This is the foot of a bench robot arm; it carries the first turning joint. Datum: centre of the underside, z up.

- Plate below: M6 threads on a 110 mm circle at 45, 135, 225 and 315 degrees. On the same circle, 5 mm pins stand 6 mm proud at 0 and 180.
- Joint above: parting plane at z = 88.85. Its sixteen face teeth lie between radius 30.5 and 35.5, with flanks 30 degrees off the plane and 2 mm tips 0.75 below. The tooth at 0 degrees is 4 mm wide and has a 1.5 mm pin at radius 32.1 that reaches 3.5 below the plane. A wedge clamp, 84 mm outside, grips at 30 degrees from 1.6 below the plane at radius 35.5. An 86 mm rubber band ends 4 below the plane.
- Cable: M16 x 1.5 gland, 19 mm hexagon, at 90 degrees and z = 26. Loose wires twist inside.

Tilt up to 110 N m, twist up to 110, each when a brake stops the moving arm: its clutch slips at 66, and the gear's losses add to that. Indoors, splashes. 2,500 a year.

The foot must spread a tilting load and leave a hollow for wires, so I make a flared shell in A356, gravity die cast. The room is widest at the underside, 86 mm, and narrows by 2 degrees a side. A plain steel core can therefore be drawn out downward, without sand.

The foot is 128 mm across, which puts metal all round the bolts. Opposite ones stand 110 mm apart, so 110 N m pulls at most 110 / 0.11 = 1000 N on one. Flutes 16 mm wide give their heads a seat at z = 15 and leave at least 4.5 mm of wall to the room.

The clamped neck is the thinnest ring, radius 30.5 to 33.7. Tilt gives it about 11 MPa. Rim, tooth hollows and pin hole are machined. So are the flutes, with a 16 mm cutter, as their straight walls have no draft. One plate pin gets a round hole and the other a slot 2 mm longer, so the spacing can't bind. A 30 mm flat seats the gland, with about 13 mm of wall for its thread. This flat lies in a round pocket, which lets in a deep 19 mm socket, about 26 mm outside, to tighten the gland before the cable is drawn in. A 24 mm flat would leave only 1 mm beside the hexagon's corners, too little for any spanner or socket.

The part in build123d (millimetres):

```python
"""Base."""

import functools
import math
from types import SimpleNamespace
from build123d import *

SHOULDER_HEIGHT = 151.85
SHOULDER_OFFSET = 120
DOWEL_FIT = 0.02  # a dowel is so much tight in one piece, and so much free in the other
CLEARANCE = {2: 2.4, 2.5: 2.9, 3: 3.4, 5: 5.5, 6: 6.6, 8: 9}
CLAMP_RING_W = 8
CLAMP_BACK = 7.5
FLANK = 30
RIM_T = 1.6
RIM_H = 1.8
RIM_W = 5
KEY_HOLE_D = 1.8
KEY_HOLE_DEPTH = 4
FACE_GAP, TOOTH_H, HOLLOW_H, TOOTH_TIP, KEY_TOOTH_TIP = 0.3, 0.9, 0.8, 2, 4
SCREW_RING_W = 7
SPIGOT_L = 4
SLOPE = math.tan(math.radians(FLANK))
DIE_DRAFT = 2
WEAR_T = 0.8
RUNNING_GAP = 0.2
SHAFT_END_GAP = 0.8
NOSE_SEAL_WALL = 3
GUIDE_BORE = 5
STAR_T = 1.4
CLUTCH_PLATE_T = 0.5
LINING_T = 0.5
WAVE_H = 1
CIRCLIP = {22: (1.2, 21, 2.8, 4.2), 18: (1.2, 17, 2.4, 3.9), 13: (1, 12.4, 2, 3.4)}  # DIN 471: thickness, groove, back, lug
BOARD_T = 1.6
BOARD_RISE = 13.5
ENCODER_GAP = 1.3
SPACER_L = 10
TIE_PLATE_T = 1


def joint_size(**sizes):
    """A joint's sizes with the heights that follow from them. Z runs from the output's parting plane to the lid, X through the side port."""
    s = SimpleNamespace(**sizes)
    s.ring_w = CLAMP_RING_W if s.clamped else SCREW_RING_W
    s.mouth = s.ring_w / 2 + RUNNING_GAP + WEAR_T
    s.flange_low, s.flange_top, s.head_seat = (2, 7, 2) if s.clamped else (-SPIGOT_L, 4, -1)
    s.nose_seal_d, s.seal_floor = s.clutch_d + 2 * NOSE_SEAL_WALL, s.flange_top - s.seal_w
    s.cam_low = s.flange_top + SHAFT_END_GAP
    s.spline_top = s.flange_top + s.spline_h
    s.race_low = s.spline_top + 0.5
    s.brim_low = s.race_low + s.race_h
    s.cover_low = s.brim_low + s.brim_t
    s.seat = s.cover_low + s.screw
    s.floor = s.seat + 12
    s.front_bearing = s.cover_low - 1
    s.seal_low = s.front_bearing - 1 - s.seal_w
    s.stack_top = s.deck - 1.5 - s.winding_h
    s.stack_low = s.stack_top - s.stack_h
    s.hub_top = s.deck + s.bearing_w + 2.5
    s.star_low = s.hub_top + CLUTCH_PLATE_T + LINING_T
    s.wave_low = s.star_low + STAR_T + LINING_T + CLUTCH_PLATE_T
    s.clutch_top = s.wave_low + WAVE_H + CLUTCH_PLATE_T
    s.clip_top = s.clutch_top + CIRCLIP[s.clutch_d][0]
    s.board_low = s.hub_top + BOARD_RISE
    s.board_top = s.board_low + BOARD_T
    s.plate_low = s.board_top + SPACER_L
    s.shaft_top, s.tube_top = s.board_low - ENCODER_GAP, s.plate_low - 1.8
    s.lid_seat = s.plate_low + TIE_PLATE_T + s.standoff
    s.post_r, s.board_r, s.pin_r, s.plug_r = s.r - 8, s.r - 4.1, s.star_r + GUIDE_BORE / 2 + 0.5, s.r - 12.3
    s.gear_thread = 2 * s.screw + 2
    return s


MIDDLE_DISC = SimpleNamespace(pole=1.5, d=34.5, reader="iC-MU150", reader_r=13.48)
LARGE_DISC = SimpleNamespace(pole=2, d=44.5, reader="iC-MU200", reader_r=18.37)
LARGE = joint_size(name="Large", clamped=True, r=43, out=63, port=SHOULDER_OFFSET - 63, port_r=43, rim=93, slant=19, lid_h=29, lid_edge=9, standoff=18,
                   gear=17, gear_d=80, gear_circle=74, gear_screws=12, gear_screw_l=25, screw=3, spline_d=60, spline_h=6.5, out_circle=54, out_screws=12, race_d=63.2, race_h=13, race_depth=2.2, brim_t=2,
                   stator_d=60, stator_bore=43, stack_h=13, winding_h=4.5, slots=18, rotor_bore=33, deck=61, lead_slant=45, preload_t=0.6, wave_t=0.3, wave_squeeze=1.5, tube_press=0.05, disc_r=16,
                   shaft_d=25, shaft_bore=18, bearing_d=37, bearing_w=7, seal_d=32, seal_w=4, clutch_d=22, lining_d=30, star_r=25, tube_d=16, tube_bore=13, tube_flat=0.5,
                   cam_ring_w=1.9, motor_disc=LARGE_DISC, output_disc=MIDDLE_DISC, bundle_d=2.8)
BASE_D, BASE_FOOT, BASE_NECK, BASE_H = 128, 13, 4, SHOULDER_HEIGHT - LARGE.out
BASE_ROOM_D, BASE_ROOM_H, BASE_ROOF = 86, 56, 76
BASE_CIRCLE = 110
BASE_POCKET_D = 16
BASE_SEAT = 15
BASE_PIN_D = 5
PIN_HOLE_D, PIN_HOLE_DEPTH, PIN_SLOT_PLAY = BASE_PIN_D + DOWEL_FIT, 8, 2
GLAND_Z = 26
GLAND_SEAT = 55
GLAND_FACE_D = 30  # lets a 19 mm socket over the gland's hexagon
GLAND_D = 16
BEND_R = 30
UP = (Align.CENTER, Align.CENTER, Align.MIN)
DOWN = (Align.CENTER, Align.CENTER, Align.MAX)


def chamfered(corners):
    """An outline from corners (r, z); a third number chamfers that corner."""
    points = []
    for before, (r, z, *size), after in zip([corners[-1], *corners], corners, [*corners[1:], corners[0]]):
        for other in (before, after) if size else ():
            share = size[0] / math.dist((r, z), other[:2])
            points.append((r + (other[0] - r) * share, z + (other[1] - z) * share))
        if not size:
            points.append((r, z))
    return points


def half_section(corners, place=Location()):
    """The half section of a round piece about the Z axis of place."""
    with BuildSketch(Plane.XZ) as sketch:
        with BuildLine():
            Polyline(*chamfered(corners), close=True)
        make_face()
    return place * sketch.sketch


def sleeve_outline(bore, outside, low, high, *edge):
    return [(bore / 2, low, *edge), (outside / 2, low, *edge), (outside / 2, high, *edge), (bore / 2, high, *edge)]


def clamp_bore(r):
    return r - CLAMP_BACK - RIM_W


def clamp_rim(r, side):
    """A clamped flange from its bore, over its face and wedge, to its neck: side 1 carries the teeth, side -1 the hollows."""
    rim, face = r - CLAMP_BACK, side * FACE_GAP / 2
    return [(clamp_bore(r), face), (rim, face), (rim, side * RIM_T), (rim - RIM_H, side * (RIM_T + RIM_H * SLOPE)), (rim - RIM_H, side * CLAMP_RING_W / 2)]


def tooth_count(r):
    return 16 if r > BEND_R else 12


def tooth_half_width(tip, z):
    return tip / 2 + (z - FACE_GAP / 2 + TOOTH_H) / SLOPE


def key_pin_r(r):
    return clamp_bore(r) + (RIM_W - RIM_H) / 2


@functools.cache
def face_teeth(r, hollow=False):
    """The ring of face teeth, or of the hollows that they seat in; the wider first one takes the pin that clocks the connection."""
    low, high = (-FACE_GAP / 2 - HOLLOW_H, 0) if hollow else (FACE_GAP / 2 - TOOTH_H, FACE_GAP / 2)
    with BuildPart() as teeth:
        for k in range(tooth_count(r)):
            narrow, wide = (tooth_half_width(TOOTH_TIP if k else KEY_TOOTH_TIP, z) for z in (low, high))
            with BuildSketch(Plane.YZ.rotated((0, 0, 360 * k / tooth_count(r))).offset(clamp_bore(r) - 1)):
                Polygon((-narrow, low), (narrow, low), (wide, high), (-wide, high), align=None)
        extrude(amount=RIM_W + 2)
        if hollow:
            with Locations((key_pin_r(r), 0, 0)):
                Cylinder(KEY_HOLE_D / 2, KEY_HOLE_DEPTH, align=DOWN)
        else:
            revolve(half_section(sleeve_outline(2 * clamp_bore(r), 2 * (r - CLAMP_BACK), -2, 2)), Axis.Z, mode=Mode.INTERSECT)
    return teeth.part


def base_outline():
    shoulder = BASE_H - CLAMP_RING_W / 2
    rim = [(r, z + BASE_H) for r, z in clamp_rim(LARGE.r, -1)]
    return [(BASE_ROOM_D / 2, 0), (BASE_D / 2, 0, 0.6), (BASE_D / 2, BASE_FOOT), (LARGE.r, shoulder - BASE_NECK), (LARGE.r, shoulder), *rim[::-1], (rim[0][0], BASE_ROOF), (BASE_ROOM_D / 2 - BASE_ROOM_H * math.tan(math.radians(DIE_DRAFT)), BASE_ROOM_H)]


GLAND_PLACE = Pos(0, GLAND_SEAT, GLAND_Z) * Rot(-90, 0, 0)

with BuildPart() as part:
    revolve(half_section(base_outline()), Axis.Z)
    add(Pos(0, 0, BASE_H) * face_teeth(LARGE.r, hollow=True), mode=Mode.SUBTRACT)
    with BuildSketch(Plane.XY.offset(BASE_SEAT)):  # flutes for the four bolts
        with PolarLocations(BASE_CIRCLE / 2 + 6, 4, 45):
            SlotCenterToCenter(12, BASE_POCKET_D)
    extrude(amount=BASE_H, mode=Mode.SUBTRACT)
    with PolarLocations(BASE_CIRCLE / 2, 4, 45):
        Hole(CLEARANCE[6] / 2)
    with Locations((BASE_CIRCLE / 2, 0)):  # a hole for one pin, a slot for the other
        Hole(PIN_HOLE_D / 2, PIN_HOLE_DEPTH)
        with Locations((0, 0, PIN_HOLE_DEPTH)):
            Cone(BASE_PIN_D / 2 - 0.1, 0, 1.5, align=UP, mode=Mode.SUBTRACT)
    with BuildSketch():
        with Locations((-BASE_CIRCLE / 2, 0)):
            SlotCenterToCenter(PIN_SLOT_PLAY, PIN_HOLE_D)
    extrude(amount=PIN_HOLE_DEPTH, mode=Mode.SUBTRACT)
    with Locations(GLAND_PLACE):
        Cylinder(GLAND_FACE_D / 2, 12, align=UP, mode=Mode.SUBTRACT)
        Cylinder(GLAND_D / 2, 16, align=DOWN, mode=Mode.SUBTRACT)

result = part.part
```
